- A metallic accent along the back of a computer mouse, which also fastens the layers beneath it. No fastener may show.
- Datum: nose tip at desk level; x back, z up, in mm.
- Bed: a recess 1.2 deep in the cover, from x 3.8 to 82.9 and about 14 wide, following the curved back. Its floor starts at x 8.6.
- Holes through the layers: 2.0 across at x 6.6, 62 and 70. Their undersides are at z 7.5, 22.6 and 22.6. At the front hole there is room for 3.7 across and 0.95 deep below.
- Scroll wheel: 21 across, 6.5 wide, centred at x 21.5, z 16.5. It turns, and tilts sideways by up to 3° when pressed.
- Touched by fingers all day, indoors.
- Quantity: 300,000 a year.

The strip has to hold the layers from a side that nobody sees, so it carries its own fasteners: three pegs that run down through the holes and are melted over underneath.

ABS moulds, paints and stakes well. The pegs are 1.8 mm thick at the seat and grow slightly toward the strip for draft. Each head is 3.2 mm across and 0.8 mm thick, which needs a tail of 0.8 × (3.2 / 1.8)² = 2.5 mm to melt. The front head fits its room. The model shows the strip as moulded, before staking: heads moulded on at 3.2 mm would not pass the 2.0 mm holes, so each peg runs on below its seat as a plain 2.5 mm tail. The front tail is longer than its room is deep, so the strip is staked before the parts below are fitted.

The body is 1.5 mm thick and stands 0.3 mm proud of the cover, with edges rounded to 0.5 mm for the fingers. An even gap round it leaves room for paint.

The wheel's slot is 16 × 7.8 mm, so the tyre has 0.65 mm a side. Below the surface the strip is hollowed to clear the tyre's round by 0.5 mm.

The model, in CadQuery:

```python
"""Centre strip, as moulded. The tail below each peg's seat is melted into a head at assembly."""

import math
import cadquery as cq

RIM = [(0, 0, 5, 1.5), (1, 10.5, 5, 2), (4, 18, 5.2, 2.5), (10, 23.5, 5.6, 3.5), (20, 26.5, 6.1, 4), (32, 27.5, 6.4, 4.5), (44, 27.5, 6.2, 4.5),
       (56, 27, 5.4, 4), (68, 25.5, 4.4, 3.5), (78, 22, 3.7, 3.5), (85, 17, 3.5, 4), (89, 9, 3.7, 5), (90, 0, 3.8, 5.5)]
SEAM = [(-3, 7.2), (15, 12), (32, 18), (47, 21.8), (62, 19), (76, 13), (93, 8)]  # x, height of the seam
CROWN = [(0, 14), (12, 20.4), (25, 26.7), (40, 31.9), (55, 33.7), (72, 31), (90, 25.5)]  # x, height of the back
PEAK_X = 54  # highest point of the back
CAMBER = [(0, 57), (45, 68), (90, 80)]  # x, radius across the back
LEAN = 1  # the top leans in from the seam
DRAFT = 0.6
SLOPE = math.tan(math.radians(DRAFT))
STRIP_ENDS = [(10.2, 6.1, 4), (77.5, 5.1, 6)]  # front and rear: centre, radius, flare of the sides in degrees
STRIP_PROUD, RECESS, STRIP_EDGE = 0.3, 1.2, 0.5
SLOT_X, SLOT_L, SLOT_W = 18.6, 16, 7.8  # wheel slot
GAP = 0.3
TONGUE_Z = 22.6
PEG_D = 1.8
HEAD_D = 3.2
HEAD_T = 0.8
PEG_TAIL = HEAD_T * (HEAD_D / PEG_D) ** 2  # what melts into a head
BOARD_Z, BOARD_T = 5.9, 1.6
BOARD_TOP = BOARD_Z + BOARD_T
STAKES = [(6.6, BOARD_TOP), (62, TONGUE_Z), (70, TONGUE_Z)]  # x, height of the seat
WHEEL_X, WHEEL_Z, WHEEL_R, WHEEL_W = 21.5, 16.5, 10.5, 6.5
TREAD_R = WHEEL_R - WHEEL_W / 2


def profile(rows):
    """A size as a smooth function of x."""
    line = cq.Edge.makeSpline([cq.Vector(x, z) for x, z in rows], parameters=[x for x, z in rows])
    return lambda x: line.positionAt(x, mode="parameter").y


seam, crown, camber = profile(SEAM), profile(CROWN), profile(CAMBER)


def rim(k, inset):
    """Point k of the outline, moved inward."""
    ahead, behind = (cq.Vector(RIM[i][:2]) for i in (min(k + 1, len(RIM) - 1), max(k - 1, 0)))
    along = (ahead - behind).normalized() if RIM[k][1] else cq.Vector(0, -1 if k else 1)
    return cq.Vector(RIM[k][:2]) + cq.Vector(along.y, -along.x) * inset


def ring(half):
    """A closed curve through points of the right half and their mirror images."""
    points = [*half, *(cq.Vector(p.x, -p.y, p.z) for p in half[-2:0:-1])]
    return cq.Wire.assembleEdges([cq.Edge.makeSpline(points, periodic=True, parameters=list(range(len(points) + 1)))])


def skin(rows, z):
    """A solid lofted through rings, and carried on straight from the first to the height z."""
    rings, end = [ring(row) for row in rows], ring([cq.Vector(p.x, p.y, z) for p in rows[0]])
    upper = cq.Solid.makeLoft(rings).Faces()[0]  # the side only, without caps
    lower = cq.Solid.makeLoft([rings[0], end], True).Faces()[0]
    caps = [cq.Face.makeFromWires(rings[-1]), cq.Face.makeFromWires(end)]
    return cq.Solid.makeSolid(cq.Shell.makeShell([upper, lower, *caps]))


def dome():
    """The top's form, from the seam over the shoulder to the peak."""
    def point(k, angle):
        x, _, full, _ = RIM[k]
        c, s = math.cos(math.radians(angle)), math.sin(math.radians(angle))
        out, up = (v / (c**full + s**full) ** (1 / full) for v in (c, s))
        p = cq.Vector(PEAK_X, 0) * (1 - out) + rim(k, LEAN * up) * out
        roof = crown(p.x) - p.y**2 / (2 * camber(p.x))
        return cq.Vector(p.x, p.y, (seam(x) - 0.5) * (1 - up) + roof * up if angle < 85 else crown(PEAK_X))

    return skin([[point(k, a) for k in range(len(RIM))] for a in (0, 10, 20, 29, 37, 45, 53, 61, 69, 77, 84, 89)], -5)


def band(grow):
    """The strip's outline, drawn up through the whole height."""
    (x0, r0, a0), (x1, r1, a1) = STRIP_ENDS
    r0, r1 = r0 + grow, r1 + grow
    s0, c0 = math.sin(math.radians(a0)), math.cos(math.radians(a0))
    s1, c1 = math.sin(math.radians(a1)), math.cos(math.radians(a1))
    front_x, front_y = x0 - r0 * s0, r0 * c0
    rear_x, rear_y = x1 + r1 * s1, r1 * c1
    return (
        cq.Workplane("XY", origin=(0, 0, -2))
        .moveTo(front_x, -front_y)
        .threePointArc((x0 - r0, 0), (front_x, front_y))
        .spline([(rear_x, rear_y)], tangents=[(c0, s0), (c1, -s1)], includeCurrent=True)
        .threePointArc((x1 + r1, 0), (rear_x, -rear_y))
        .spline([(front_x, -front_y)], tangents=[(-c1, -s1), (-c0, s0)], includeCurrent=True)
        .close()
        .extrude(44)
    )


top = dome()


def sunk(depth):
    return cq.Workplane(obj=top).translate((0, 0, -depth))


def stake_pin(x, z, d=PEG_D, tail=PEG_TAIL, length=12):
    """A heat stake's peg, from the end of its tail below the seat upward."""
    return cq.Workplane(obj=cq.Solid.makeCone(d / 2 - tail * SLOPE, d / 2 + length * SLOPE, length + tail, cq.Vector(x, 0, z - tail)))


slot = cq.Workplane("XY").pushPoints([(SLOT_X, 0)]).slot2D(SLOT_L, SLOT_W).extrude(35)
strip = sunk(-STRIP_PROUD).intersect(band(-GAP)).cut(slot)

# round the outline and the slot, but not the seam line along the back or the small flat at the peak
back = max(strip.faces("%BSPLINE").vals(), key=lambda f: f.Area())
edges = []
for e in back.Edges():
    middle = e.positionAt(0.5)
    if abs(middle.y) > 0.01 and abs(middle.x - PEAK_X) + abs(middle.y) > 3:
        edges.append(e)
strip = strip.newObject(edges).fillet(STRIP_EDGE)

strip = strip.cut(sunk(RECESS))
tyre = cq.Solid.makeTorus(TREAD_R, WHEEL_W / 2 + 0.5, cq.Vector(WHEEL_X, 0, WHEEL_Z), cq.Vector(0, -1, 0))
strip = strip.cut(cq.Workplane(obj=tyre))  # room for the tyre

for x, z in STAKES:
    strip = strip.union(stake_pin(x, z).intersect(sunk(RECESS / 2)))

result = strip
```
